I need a small guard that crosses in front of each UV-C tube on the lifting mast, at two heights. It keeps knocks off the glass and catches a tube that comes out of its holders. Six a robot, 1,800 a year.

Datum: the mast's axis, with the tube straight ahead. The tube is 26 across and centred 46 ahead. On both sides stand painted aluminium ribs with 1.5 mm walls. At 42 left and right they have holes of 2.1 that point straight back; the ribs' surface there is 54 ahead, and the holes are open to 48.

The mast slides through a ring of 166 bore, so nothing may stand outside a radius of 82. Staff take the guard off without tools to change a tube. It should shade as little light as possible, and it lives in peroxide mist.

Thin wire shades least, so the guard is a U of 2 mm stainless 304 wire with two bends. The alloy stands the mist and is springy enough to clip in.

The crossbar runs 68 ahead of the axis. The tube's front is at 59, which leaves 8 mm of air to the wire. Once the guard is clipped in, its sprung legs bow the crossbar's middle about 0.8 mm toward the tube, and 7 mm are left. The bends have a radius of 4 and bring the corners in to a radius of 79.4, so the guard passes the 166 ring with the mast.

The legs run back to 49 and reach about 5 mm into the ribs, through the 1.5 mm wall and short of the holes' end at 48. They lean inward by 2 degrees: they stand 83.7 apart at the crossbar and 82.4 at their ends, while the holes are 84 apart. Each leg is pressed outward by its hole until it is nearly straight, and grips it, so there are no screws, and a pull by hand frees the guard.

With straight legs 83.7 apart, that grip would not be sure. The hole's play takes 0.05 of the 0.15 mm on each side, which leaves 0.1 mm of spring, and a bend that is 1 degree out moves its leg 0.25 mm at the rib. Some guards would sit loose and could drop off. The lean of 2 degrees adds 0.5 mm of spring a leg at the rib. That makes 0.6 mm, of which 0.35 are left if the bend is 1 degree out, and a hand still pulls the guard out.

The model, in build123d:

```python
"""Tube guard."""

from functools import cache
from build123d import *

GUARD_X = 42
GUARD_Y = (-49, -68)
GUARD_WIRE = 2
GUARD_PINCH = 0.15
GUARD_LEAN = 0.035  # slope of 2 degrees by which each free leg leans inward, to grip its hole
GUARD_BEND = 4


@cache
def make_tube_guard():
    x = GUARD_X - GUARD_PINCH
    end = x - GUARD_LEAN * (GUARD_Y[0] - GUARD_Y[1])
    with BuildPart() as guard:
        with BuildLine() as wire:
            FilletPolyline((-end, GUARD_Y[0]), (-x, GUARD_Y[1]), (x, GUARD_Y[1]), (end, GUARD_Y[0]), radius=GUARD_BEND)
        with BuildSketch(Plane((-end, GUARD_Y[0], 0), z_dir=(-GUARD_LEAN, -1, 0))):
            Circle(GUARD_WIRE / 2)
        sweep(path=wire.line)
    return guard.part


result = make_tube_guard()
```
